A light tripod stands on polished hall floors and on table tennis tables, and must neither slide nor mark them. Design the piece at the end of each leg.

- The leg ends in an 8 mm aluminium tube. Datum: the tube's end face.
- With the leg upright, the floor contact lies 6.5 mm beyond the datum.
- The leg leans 22° from upright in use and 3° when folded. It may stand on either setting.
- A lock body's flat underside comes down to 14 mm above the datum when the leg is pushed in. The piece must end there or lower.
- One leg may carry 20 N.
- It must stay on when the leg is pulled out by hand, yet be replaceable without tools.
- 600 are needed a year.

Grip calls for natural rubber, and 600 a year justify one small mould. Whether the rubber marks a polished floor must be tested.

The floor end is a ball of 15 mm diameter, so it meets the floor in the same way at 3° and at 22°. A neck tapers from it to 12 mm at the top and ends level with the lock's underside, 14 mm up the tube.

The bore is 7.4 mm for an 8 mm tube. Stretching it by 0.6 / 7.4 = 8% grips the tube over 14 mm without glue, so a worn foot pulls off by hand. The wall at the top is 2.3 mm. Under the tube's end 6.5 mm of solid rubber keeps the metal off the floor.

The shape narrows both ways from the ball's equator, so the mould parts there with no undercut, and a plain pin forms the bore.

The model, in build123d:

```python
"""Foot. The origin is the ball's centre and z runs up the leg; the tube's end face, the brief's datum, lies at z = -1."""

from build123d import *

LEG_L = 306  # hinge to the centre of the foot's ball
FOOT_R, FOOT_NECK, FOOT_GRIP, FOOT_BORE = 7.5, 12, 14, 7.4
LOCK_SEATS = (256, 279)
LOCK_CLAMP = 14
FOOT_TOP = LOCK_SEATS[1] + LOCK_CLAMP
UP = (Align.CENTER, Align.CENTER, Align.MIN)
Z = Vector(0, 0, 1)


def facing(at, way):
    """The place at a point with its z along a direction."""
    return Plane(at, z_dir=way).location


def peg(at, way, d, length, mode=Mode.ADD):
    """A round boss on the piece that is being built."""
    with Locations(facing(at, way)):
        Cylinder(d / 2, length, align=UP, mode=mode)


def bore(at, way, d, depth):
    peg(at, way, d, depth, Mode.SUBTRACT)


top = LEG_L - FOOT_TOP
with BuildPart() as foot:
    Sphere(FOOT_R)
    Cone(FOOT_R - 0.8, FOOT_NECK / 2, top, align=UP)
    bore((0, 0, top), -Z, FOOT_BORE, FOOT_GRIP)  # stretched over the tube
    chamfer(foot.edges().group_by(Axis.Z)[-1], 0.5)

result = foot.part
```
